- Job: carries the pivot of a sprung wheel arm on a 54 kg indoor robot, and sets the wheel's toe.
- Datum: top face of a 5 mm steel carrier, directly below the pivot axis. x forward, y along the axis.
- Pivot axis: 23 mm above the carrier, parallel to y.
- Pin: 16 mm, in two flanged plain bushes, 18 mm outside and 16 mm long under a 1 mm flange. Between the pin's collar and end washer are 46.4 mm, which must include both flanges and 0.4 mm of play.
- Carrier: four 5.5 mm clearance holes at x ±14.5, y ±15.
- Room: 24 mm ahead of the axis. Behind it, a gearhead of 60 mm diameter is centred 64 mm back and 32 mm above the axis.
- Motion: the arm rocks from −8.5° to +2.7°.
- Worst load: 240 N upward with a 28 N m sideways couple. Wheel thrust adds an 8.4 N m twist about the vertical.
- 240 a year, indoors over mopped floors.

The pin leaves 46.4 − 2 − 0.4 = 44 mm for the block's length. I saw that 1 mm over from 40 mm square 6061-T6 bar and mill both ends square, to 44 mm +0/−0.2: the bush flanges bear on them, and a sawn length can stray by as much as the 0.4 mm of play. The bar's four sides stay as they come, so only holes remain to be made. The bore is 18 mm for the bushes, with 8 mm of metal above it.

Four M5 threads, 13 mm deep, meet the carrier's holes. Tipping about its edge, the block loads each of two screws with 28,000 / 37 / 2 = 380 N, plus 60 N of direct pull. That is little for an M5.

Clearance holes alone would let the block turn and spoil the toe, so two 5 mm dowels stand at x ±14.5. The twist puts 8,400 / 29 = 290 N on each. Separate jigs wouldn't match their spacing closely enough for press-fitted dowels. The dowel holes are therefore drilled and reamed through block and carrier together, with the bore held square, and the two stay a pair. A 3 mm wall remains between dowel hole and bore.

The part in build123d (millimetres):

```python
"""Pivot block. Its two dowel holes are drilled and reamed together with its carrier's, in a jig that holds its bore square, and set the wheel's toe."""

from build123d import *

SKIRT_ROWS = [
    (26, -227, 229, 271, 2.9, 2.9, 2), (35, -235, 238, 279, 2.9, 2.9, 2), (52, -241, 245, 285, 2.9, 2.9, 1),
    (75, -243, 246, 287, 2.9, 2.9, 0), (110, -241, 243, 283, 2.9, 2.9, -1), (200, -231, 228, 266, 3, 2.8, -3),
    (300, -218, 212, 245, 3, 2.8, -5), (490, -192, 175, 206, 3, 2.7, -10), (630, -167, 143, 173, 3, 2.6, -13),
    (770, -137, 102, 138, 2.8, 2.5, -16), (840, -117, 81, 118, 2.7, 2.5, -18), (874, -104, 70, 108, 2.6, 2.5, -19),
]
HEM_Z = SKIRT_ROWS[0][0]
FLOOR_T = 6
UNDER_Z = HEM_Z - FLOOR_T
PIVOT_Z = 43
BUSH_D = 18
PIVOT_BLOCK = 40
PIVOT_BLOCK_L = 44
PIVOT_PITCH = (29, 30)
SIDES = (1, -1)
UP = (0, 0, 1)
DOWN = (0, 0, -1)
AHEAD = (1, 0, 0)
BASE = (Align.CENTER, Align.CENTER, Align.MIN)


def grid(pitch, centre=(0, 0)):
    """The corners of a rectangular hole pattern; two holes if one pitch is 0."""
    return list(dict.fromkeys((centre[0] + a * pitch[0] / 2, centre[1] + b * pitch[1] / 2) for a in SIDES for b in SIDES))


def facing(point, way):
    """A place whose z points that way: for a screw, from the work to its head."""
    return Plane(point, x_dir=AHEAD if abs(Vector(way).Z) > 0.9 else Vector(UP).cross(Vector(way)), z_dir=way).location


def turned(*profile):
    """A solid of revolution about z, from its (radius, z) corners."""
    with BuildPart() as part:
        with BuildSketch(Plane.XZ):
            Polygon(*profile, align=None)
        revolve(axis=Axis.Z)
    return part.part


def tapped_hole(d, pitch, depth):
    """What drill and tap take out below z = 0."""
    core, floor = (d - pitch) / 2, -depth - 4 * pitch
    return turned((0, 0), (0, floor - 0.6 * core), (core, floor), (core, -depth), (d / 2, -depth), (d / 2, 0))


HEM_TAP_DEPTH = 13


def pivot_block_holes():
    return {"screws": [facing((x, y, 0), DOWN) for x, y in grid(PIVOT_PITCH)], "dowels": [facing((x, y, 0), DOWN) for x, y in grid((PIVOT_PITCH[0], 0))],
            "bore": [facing((0, PIVOT_BLOCK_L / 2, PIVOT_Z - UNDER_Z), (0, 1, 0))]}


DOWEL = (5, 10)

places = pivot_block_holes()
with BuildPart() as pivot:
    Box(PIVOT_BLOCK, PIVOT_BLOCK_L, PIVOT_BLOCK, align=BASE)
    for d, name in ((BUSH_D, "bore"), (DOWEL[0], "dowels")):
        with Locations(*places[name]):
            Hole(d / 2)
    with Locations(*places["screws"]):
        add(tapped_hole(5, 0.8, HEM_TAP_DEPTH), mode=Mode.SUBTRACT)

result = pivot.part
```
